- Stops one outer turn of a transformer winding from bursting outward in a short circuit.
- The turn: 408.6 × 247 mm outside, corners of 71 mm, 21 mm tall.
- Turns directly above and below may stand out 10 mm at the front; the band must not climb onto them.
- Load: an estimated 4 kN pull in each side of the loop, for up to 2 s.
- The next coil is close, so keep the band under 2 mm thick.
- At the front, a 1.5 mm insulating board slides down between the band and the raised turns. Band and board share 2.5 mm there, so the band may be 1 mm thick at most.
- It must not form a conducting loop.
- Heat: 220 °C class, varnished.
- Output: 8400 a year.

A metal strap would be a shorted turn, so the band is glass banding tape, wound on under tension and bonded by the varnish bake. Wound in place, it follows the flats and the 71 mm corners without a joint to fasten.

It is 19 mm wide on a 21 mm turn, which leaves 1 mm at each edge before the raised turns. Built up to 1 mm, it has 19 mm² on each side of the loop: 4000 / 19 = 210 MPa under the estimated pull. The hot strength still needs a short-circuit test.

The band takes only 1 mm of the gap to the next coil. At the front it just leaves the board its 1.5 mm, so it cannot be built up thicker there. It holds the loop in tension but does not stiffen the long flats against bending; those need support from elsewhere.

The part in CadQuery (millimetres):

```python
"""Turn band. Binds every second turn, between the taps."""

import cadquery as cq

LEG = 110
STACK = 152
WRAP_THICK = 0.5
TUBE_PLAY, TUBE_RADIUS = 1, 4
WEDGE_HEEL = 6
WEDGE_TIP = 1
PACKING = 3
DUCT = 10
LAYER_SHEET = 0.8
SIX_TURNS, SEVEN_TURNS, PRIMARY_BUILD = 9.2, 11.2, 15  # sections of the foil and half a primary, with the aramid between their layers
SHIELD_THICK = 0.3
SEAM_THICK = 0.5
BAND_THICK = 1
BAND_WIDTH = 19
COIL_BUILD = (
    ("tube", PACKING + WEDGE_HEEL + WEDGE_TIP, TUBE_PLAY, 2.5),
    ("inner secondary", DUCT, 0, SIX_TURNS),
    ("secondary sheet", 0, 0, LAYER_SHEET),
    ("middle secondary", DUCT, 0, SIX_TURNS),
    ("middle sheet", 0, 0, LAYER_SHEET),
    ("outer secondary", DUCT, 0, SEVEN_TURNS),
    ("inner barrier", DUCT, 0, 1.5),
    ("shield", 0, 0, SHIELD_THICK),
    ("outer barrier", SEAM_THICK + SHIELD_THICK, 0, 1.5),
    ("inner primary", 0, 0, PRIMARY_BUILD - LAYER_SHEET),
    ("primary sheet", 0, 0, LAYER_SHEET),
    ("outer primary", DUCT, 0, PRIMARY_BUILD),
    ("band", 0, 0, BAND_THICK),
)


def coil_layers():
    x, y, radius, layers = STACK / 2 + WRAP_THICK, LEG / 2 + WRAP_THICK, TUBE_RADIUS - TUBE_PLAY, {}
    for name, duct, side, wall in COIL_BUILD:
        x, y, radius = x + duct, y + side, radius + side
        layers[name] = (x, y, radius, wall)  # inside half sizes and corner radius
        x, y, radius = x + wall, y + wall, radius + wall
    return layers


LAYER = coil_layers()
name = "band"
height = BAND_WIDTH

x, y, radius, wall = LAYER[name]
inside = cq.Workplane("XY").box(2 * x, 2 * y, height).edges("|Z").fillet(radius)
result = (
    cq.Workplane("XY")
    .box(2 * (x + wall), 2 * (y + wall), height)
    .edges("|Z")
    .fillet(radius + wall)
    .cut(inside)
)
```
